The lid of a robot joint must keep out dust and splashed water (IP54), and dealers open it for service. Design the seal between lid and housing.

The housing's seat is flat, but cut at a slant through a round barrel, so its outline is an ellipse of 161.8 × 150 mm. The seat is 5 mm wide inward from that outline and painted nearby. The lid is a plastic moulding whose edge covers the outer 2 mm of the seat and stands out 0.8 mm beyond it. Six M3 screws pull the lid on to metal pillars, which fix the gap between lid and seat at 1.0 mm. The lid must not bow between its screws.

Yearly need: 6,000.

The pillars set the gap, so the seal must fill 1.0 mm whatever the screws do, and press gently enough for a plastic lid. Soft closed-cell foam does that; solid rubber would push the lid up between its screws. I take a 1.5 mm sheet, which is squeezed by a third.

The seat is flat, so a flat ring is enough, cut with a steel-rule die. The die is cheap and cuts the ellipse as easily as a circle.

The ring measures 162.4 × 150.6 mm outside and 155.4 × 143.6 mm inside, 3.5 mm wide. It stands out 0.3 mm past the seat, still hidden under the lid's edge, and reaches inward past that edge, so a lid that sits slightly off centre still seals.

Loose, this limp ring has nothing to hold it on the slanted seat while the lid is off: where it slips 2.3 mm inward, it misses the lid's edge and leaves the gap open. I therefore buy the foam with an adhesive back, and the ring is stuck to the seat, wiped free of grease, before the lid goes on. It stays there when a dealer takes the lid off; a torn one is peeled off and replaced.

The part in CadQuery (millimetres):

```python
"""Large lid gasket."""

import math
import cadquery as cq

GASKET_T = 1.5
GASKET_W = 3.2

radius = 75
tilt = 22

long = radius / math.cos(math.radians(tilt))

# foam with an adhesive back, stuck to the housing's seat
gasket = (
    cq.Workplane("XY")
    .ellipse(long + 0.3, radius + 0.3)
    .ellipse(long - GASKET_W, radius - GASKET_W)
    .extrude(GASKET_T)
)

result = gasket
```
